Every step of a prosthetic knee ends with this piece meeting a soft bumper.

- It stands on the flat head of an adjusting screw, 12 mm across. The head has a central hole, 3 mm across and 5 mm deep.
- With the knee straight, the bumper's flat face is 5.25 mm from the screw head and parallel to it.
- The fork around it is 14 mm wide.
- The two soft pieces together absorb 2 J a step, quietly, and survive 2,100 N.
- A clinic must be able to renew it without glue or a press.
- −10 to 60 °C, sweat and some grease; 2,000 a year.

The piece must be soft enough to be quiet, yet hold 2,100 N on a striking flat 10.8 mm across. That is about 23 MPa, so I choose a hard elastomer: TPU of 95 Shore A, injection moulded.

The buffer is a plain disc, 5.25 mm high, to fill the given gap exactly. It covers the whole screw head and tapers by 1° to leave the mould. A 0.5 mm radius takes the sharp edge off the striking face, which is otherwise flat to spread the blow.

A peg, 3.3 mm across and 3.5 mm long, squeezes into the 3 mm hole and holds the disc by friction. TPU keeps its volume, so the squeeze from 3.3 to 3 mm stretches the peg by a factor of 1.21. A peg of 4.5 mm would grow to about 5.4 mm in a hole 5 mm deep, and hold the disc 0.3 to 0.4 mm off the head. At 3.5 mm it grows to 4.2 mm and ends 0.8 mm short of the hole's floor, so the disc seats on the head first. Its chamfered end starts it by hand, and a pull removes it. The load passes through the disc, so the peg only has to keep it in place.

The model, in CadQuery:

```python
"""Stop buffer. Bears on the stop screw's head at z = 0."""

import math
import cadquery as cq


def tan(angle):
    return math.tan(math.radians(angle))


M8_PITCH = 1.25
LEAD_IN = 0.3
UPPER_FLOOR = 10.5  # floor of the fork
STOP_FACE = 1.5  # where the buffer meets the bumper, along the screw's axis
STOP_HEAD = (12, 2.5)
STOP_AT = UPPER_FLOOR - M8_PITCH - STOP_HEAD[1]  # one turn back, the head seats on the floor of the fork
BUFFER_H = STOP_AT - STOP_FACE
BUFFER_EDGE_R = 0.5
PEG_HOLE = (3, 5)  # in the screw's head: across, deep
PEG = (PEG_HOLE[0] + 0.3, PEG_HOLE[1] - 1.5)  # across, long; it holds the buffer, which is pulled out to renew it. The hole squeezes it a fifth longer
DRAFT = 1


def peg():
    """Hangs from z = 0."""
    return (
        cq.Workplane("XY")
        .circle(PEG[0] / 2)
        .extrude(-PEG[1])
        .faces("<Z")
        .edges()
        .chamfer(LEAD_IN)
    )


buffer = (
    cq.Workplane("XZ")
    .polyline([
        (0, 0),
        (STOP_HEAD[0] / 2, 0),
        (STOP_HEAD[0] / 2 - BUFFER_H * tan(DRAFT), BUFFER_H),
        (0, BUFFER_H),
    ])
    .close()
    .revolve(360, (0, 0, 0), (0, 1, 0))
    .faces(">Z")
    .edges()
    .fillet(BUFFER_EDGE_R)
    .union(peg())
)

result = buffer
```
